Design the handle by which one person carries a 9.55 kg microscope: fingers hook upward under a lip at the back of its hollow arm, and pull with up to 375 N (four times the weight), upward and 34° to the rear, 129 mm behind the light axis and 333 mm above the bench. It bears on the underside of the arm's roof, which is 378.8 mm up at 82.5 mm back and rises 1° to the rear; there two M4 screws, 31 mm to either side of the middle, come down through the roof and end 6.3 mm below it. The arm is 78 mm wide inside at the roof, its back edge runs from 110 mm back at 379 mm height to 137 mm at 331 mm, and a cover with the finger recess reaches up to 370 mm below the handle; 3,000 are needed a year, and they are wiped with ethanol.

Foot and lip have the same section across the whole width, so the handle is sawn from a 6063-T6 extrusion, tapped and painted. The saw cuts follow the leaning walls of the arm: 77.5 mm wide at the roof, 79.4 mm at the lip.

The foot is 6.7 mm thick, enough for all 6.3 mm of the screws' reach, and its top has the slope of the roof, so it bears flat. Its underside at 372 mm clears the cover by about 2 mm.

From there the lip runs down parallel to the arm's back edge, 1 mm inside it. It is 6 mm thick. The pull bends it most at the foot: 375 N × 40 mm / (78 × 6² / 6 mm³) = 32 MPa, about a fifth of what 6063-T6 yields at. The lower end is fully rounded at 3 mm radius, because the weight hangs on the fingers there.

CAD program (FreeCAD, mm):

```python
"""Handle."""

from math import radians, tan
import FreeCAD as App
import Part
from FreeCAD import Vector

Y = Vector(0, 1, 0)
Z = Vector(0, 0, 1)


def pairs(*places):
    """Each place on the right, and its mirror image on the left."""
    return [(way * x, *rest) for x, *rest in places for way in (1, -1)]


HALF_WIDTH = 53
LEAN = 1.2
WALL = 5.5
HANDLE_SCREWS = pairs((31, 82.5))
HANDLE_SECTION = [(78.5, 378.7), (78.5, 372), (106.2, 372), (128.3, 333.3, 117.7, 353), (133.6, 336, 132.3, 332), (108.6, 379.24, 122.3, 357)]


def outline(points, x):
    """A face through points, across the x axis. (y, z, ym, zm) is reached by an arc through (ym, zm)."""
    edges = []
    for a, b in zip(points, [*points[1:], points[0]]):
        start, end = Vector(x, *a[:2]), Vector(x, *b[:2])
        if len(b) == 4:
            edges.append(Part.Arc(start, Vector(x, *b[2:]), end).toShape())
        else:
            edges.append(Part.LineSegment(start, end).toShape())
    return Part.Face(Part.Wire(edges))


def side(z, inset=0):
    """How far out the right flank of the stand is at height z."""
    return HALF_WIDTH - inset - z * tan(radians(LEAN))


# The space between the two leaning flanks
low, high = 300, 400
x_low, x_high = side(low, WALL + 0.8), side(high, WALL + 0.8)
HANDLE_FLANK = Part.Face(Part.makePolygon([
    Vector(-x_low, 0, low),
    Vector(x_low, 0, low),
    Vector(x_high, 0, high),
    Vector(-x_high, 0, high),
    Vector(-x_low, 0, low),
])).extrude(Y * 200)

# M4 threads, right through the handle
HANDLE_HOLES = [Part.makeCylinder(4 / 2, 8.5, Vector(x, y, HANDLE_SECTION[1][1]), Z) for x, y in HANDLE_SCREWS]

part = outline(HANDLE_SECTION, -HALF_WIDTH).extrude(Vector(2 * HALF_WIDTH, 0, 0))
part = part.common(HANDLE_FLANK)
part = part.cut(HANDLE_HOLES)

result = part
Part.show(result)
```
